A small gripper plucks plastic runners of 0.5 kg from a hot mould, once a cycle, with two opposed jaws; 1,200 are needed a year. Each swings 20 degrees on a 4 mm pin, 11 mm from the gripper's centre plane, in a slot 15.2 mm wide that ends 12 mm above the pin. A second 4 mm pin, on the piston, lies level with the first and 3.2 mm from the centre plane when the jaws are shut; it moves straight down to open them and pulls each jaw with up to 265 N. The jaws should meet at the centre plane and grip 27 to 47 mm below their pivots without slipping.

The piston's pin moves in a line while the jaw turns, so the tail ends in an open slot, 4.1 mm wide, where the pin can slide. Its lips are 3.45 mm thick; 265 N acting 3.6 mm from the slot's end bends one with 265 x 3.6 / (15 x 3.45² / 6) = 32 MPa.

The finger reaches 50 mm below the pivot. A lever of 7.8 to 50 mm leaves 41 N at the tip. Six round grooves, 4 mm apart and 0.6 mm deep, bite into the plastic. Shut, the faces stand 0.1 mm short of the centre plane.

C45 can be induction hardened on the grooved face alone, while the rest stays tough. The jaw is milled in profile from 15 mm thickness, which runs freely in the slot, and its eye is reamed to 4.03 mm. It is blackened against rust.

CAD program (build123d, mm):

```python
"""Jaw. About its pivot; the tail reaches in to the piston's pin."""

from build123d import *

PX = (1, 0, 0)
PY = (0, 1, 0)
PZ = (0, 0, 1)
CUT = Mode.SUBTRACT
UP = (Align.CENTER, Align.CENTER, Align.MIN)
JAW_EYE = 4.03
JAW_PIVOT = (11, 10)
JAW_T = 15
JAW_PIN_X = 3.2
JAW_L = 50


def across(width, middle=0):
    return middle - width / 2, middle + width / 2


def rounds(d, zs, places=(Location(),), mode=Mode.ADD):
    with Locations(*[place * Pos(0, 0, min(zs)) for place in places]):
        Cylinder(d / 2, abs(zs[1] - zs[0]), align=UP, mode=mode)


def outline(*corners):
    """A flat outline through corners (x, y) or (x, y, radius)."""
    with BuildSketch(mode=Mode.PRIVATE) as shape:
        Polygon(*[corner[:2] for corner in corners], align=None)
        for radius in sorted({corner[2] for corner in corners if corner[2:] and corner[2]}):
            places = [Vector(corner[:2]) for corner in corners if corner[2:] == (radius,)]
            fillet([v for v in shape.vertices() if any((Vector(v) - p).length < 1e-4 for p in places)], radius)
    return shape.sketch.face()


def prism(face, axis, span, mode=Mode.ADD):
    """Extrudes an outline in (y, z), (x, z) or (x, y) along the axis."""
    plane, way = {"x": (Plane.YZ, PX), "y": (Plane.XZ, PY), "z": (Plane.XY, PZ)}[axis]
    extrude(Pos(Vector(way) * span[0]) * (plane * face), span[1] - span[0], dir=way, mode=mode)


middle, pin = 0.1 - JAW_PIVOT[0], JAW_PIN_X - JAW_PIVOT[0]
with BuildPart() as jaw:
    prism(outline((5.5, 5.5, 5), (middle + 2, 5.5), (middle + 0.6, 2.05), (pin + 3.6, 2.05, 2), (pin + 3.6, -2.05, 2), (middle + 0.6, -2.05), (middle + 2, -5.5), (-3, -5.5, 2.5), (-3, -16, 2.5),
                  (middle, -22), (middle, -JAW_L), (3, -JAW_L, 1), (1, -16, 6), (5.5, -8, 6)), "z", across(JAW_T))
    rounds(5, across(JAW_T), [Pos(middle - 1.9, -y) for y in range(27, JAW_L - 1, 4)], CUT)  # serrations
    rounds(JAW_EYE, across(JAW_T), mode=CUT)

result = jaw.part
```
